Where a servo's lead leaves its plastic case, something has to close the gap, hold the lead and soften its bend.
- Lead: three cores of 1.5 mm side by side, 4.5 × 1.5 in all, threaded through before soldering.
- Wall: 1.2 mm thick, with an opening of 5.7 × 2.7 that is open on one long side until the case is closed.
- Outside, it may stand out 5 mm at most, and must give a little when the servo is tilted into its panel.
- A pull on the lead must not reach the solder joints directly.
- Dry indoor use, some grease nearby; 200,000 a year.

NBR rubber stands the grease and can be squeezed for grip. The neck is 6.1 × 3.1 mm round a 4.5 × 1.5 slot, so there is 0.8 mm of rubber on every side. Closing the case to 5.7 × 2.7 takes 0.2 mm off each side, a quarter, and that clamps the lead.

A flange of 7.1 × 3.9 on each side of the wall, 0.8 mm thick, keeps the grommet from being pulled out or pushed in. The neck is 0.05 mm longer than the wall is thick, so it can be pushed into the open notch by hand.

Outside, a sleeve reaches 4.4 mm from the wall and spreads the lead's bend. The mould parts along the lead, with a slide to form the slot, and leaves a fine seam on each narrow side.

The part in CadQuery (millimetres):

```python
"""Grommet. Drawn about the lead, along X from the outer face of the end wall."""

import cadquery as cq

WALL = 1.2
EDGE_R = 0.3
CORE_D = 1.5
GROMMET_NECK, GROMMET_SLEEVE, GROMMET_FLANGE = (6.1, 3.1), (6.1, 3.2), (7.1, 3.9)  # width and height
GROMMET_L, GROMMET_FLANGE_T, GROMMET_SEAM_R = 4.4, 0.8, 0.1


def rounded_block(size, start, length, radius=1.0):
    profile = cq.Sketch().rect(*size).vertices().fillet(radius)
    return cq.Workplane("YZ").workplane(offset=start).placeSketch(profile).extrude(length)


grommet = (
    rounded_block(GROMMET_NECK, -WALL - 0.05, WALL + 0.05, 0.2)
    .union(rounded_block(GROMMET_FLANGE, -WALL - 0.05, -GROMMET_FLANGE_T))
    .union(rounded_block(GROMMET_FLANGE, 0, GROMMET_FLANGE_T))
    .union(rounded_block(GROMMET_SLEEVE, 0, GROMMET_L))
    .faces(">X").edges().fillet(EDGE_R)
)

# the mould's seam along each narrow side
seams = (
    cq.Workplane("YZ")
    .pushPoints([(-GROMMET_SLEEVE[0] / 2, 0), (GROMMET_SLEEVE[0] / 2, 0)])
    .circle(GROMMET_SEAM_R)
    .extrude(GROMMET_L - 2 * EDGE_R)
)
slot = cq.Workplane("YZ").slot2D(3 * CORE_D, CORE_D).extrude(GROMMET_L, both=True)

result = grommet.union(seams).cut(slot)
```
